A patient table's head panel tips up by 20°. It needs a lever that joins three things: its hinge, a small actuator, and the plate under the panel.

All positions are from the hinge's centre.
- Hinge: 12 mm pin between two lugs, 7.6 mm apart. Lugs and lever are powder-coated.
- Actuator: 8 mm pin, 25 mm toward the head and 60 mm below. Its fork has a slot 6.6 mm wide and 16 mm deep from the pin.
- The actuator pulls toward the head, nearly level, with up to 1.5 kN.
- Panel plate: 100 mm wide, its underside 17 mm above the hinge, from 50 to 260 mm toward the head.
- Used a few times per session. One hundred a year.

All three connections lie in one plane, so a single flat bell crank will do, laser-cut from S235. The actuator's slot fixes the thickness at 6 mm. Between the hinge lugs that leaves 1.6 mm of end play, room for plate tolerance, welds and powder coat.

The short leg drops to the actuator's pin and ends in a nose of 9 mm radius, which turns freely in the 16 mm deep slot. The full pull bends this leg with about 50 MPa. The hinge eye has a 14 mm radius round its 12 mm bore. Both eyes run plain on their pins, since the panel moves slowly and seldom.

The long arm runs under the panel plate and is welded to it from 55 to 250 mm. It is about 40 mm deep near the hinge and tapers to 12 mm at the end, as the moment from the patient's head falls off.

The model, in FreeCAD:

```python
"""Head lever. x runs across, y toward the head and z up to the panel; the hinge's centre is at y = 1150, z = 55."""

import FreeCAD as App
import Part
from FreeCAD import Vector

CLEVIS_D = 12
SMALL_CLEVIS_D = 8
CUSHION_Z = (75, 145)
PANEL_Y = (1180, 1472)
HEAD_PIVOT = (1150, 55)
HEAD_EYE = (1175, -5)
HEAD_LEVER_T = 6
X = Vector(1, 0, 0)


def disc(diameter, at):
    """A round across the lever's thickness, centred at (y, z)."""
    return Part.makeCylinder(diameter / 2, HEAD_LEVER_T, Vector(-HEAD_LEVER_T / 2, *at), X)


HEAD_PLATE_Z = CUSHION_Z[0] - 3

(y, z), (eye_y, eye_z) = HEAD_PIVOT, HEAD_EYE

# Corners (y, z) or (y, z, radius)
corners = [
    (y - 10, z - 8),
    (eye_y - 12, eye_z + 16, 10),
    (eye_y - 8, eye_z),
    (eye_y + 8, eye_z),
    (eye_y + 14, eye_z + 35, 20),
    (1400, HEAD_PLATE_Z - 12),
    (1400, HEAD_PLATE_Z),
    (PANEL_Y[0] + 25, HEAD_PLATE_Z),
    (PANEL_Y[0] + 20, z + 8),
    (y, z + 12),
]
points = [Vector(-HEAD_LEVER_T / 2, c[0], c[1]) for c in corners]
lever = Part.Face(Part.makePolygon(points + points[:1])).extrude(X * HEAD_LEVER_T)
for corner in corners:
    if len(corner) > 2:
        middle = Vector(0, corner[0], corner[1])
        edges = [e for e in lever.Edges if e.CenterOfMass.distanceToPoint(middle) < 0.01]
        lever = lever.makeFillet(corner[2], edges)

# Round noses with reamed eyes
lever = lever.multiFuse([disc(2 * 9, HEAD_EYE), disc(2 * 14, HEAD_PIVOT)]).removeSplitter()
lever = lever.cut(disc(SMALL_CLEVIS_D, HEAD_EYE)).cut(disc(CLEVIS_D, HEAD_PIVOT))

result = lever
Part.show(result)
```
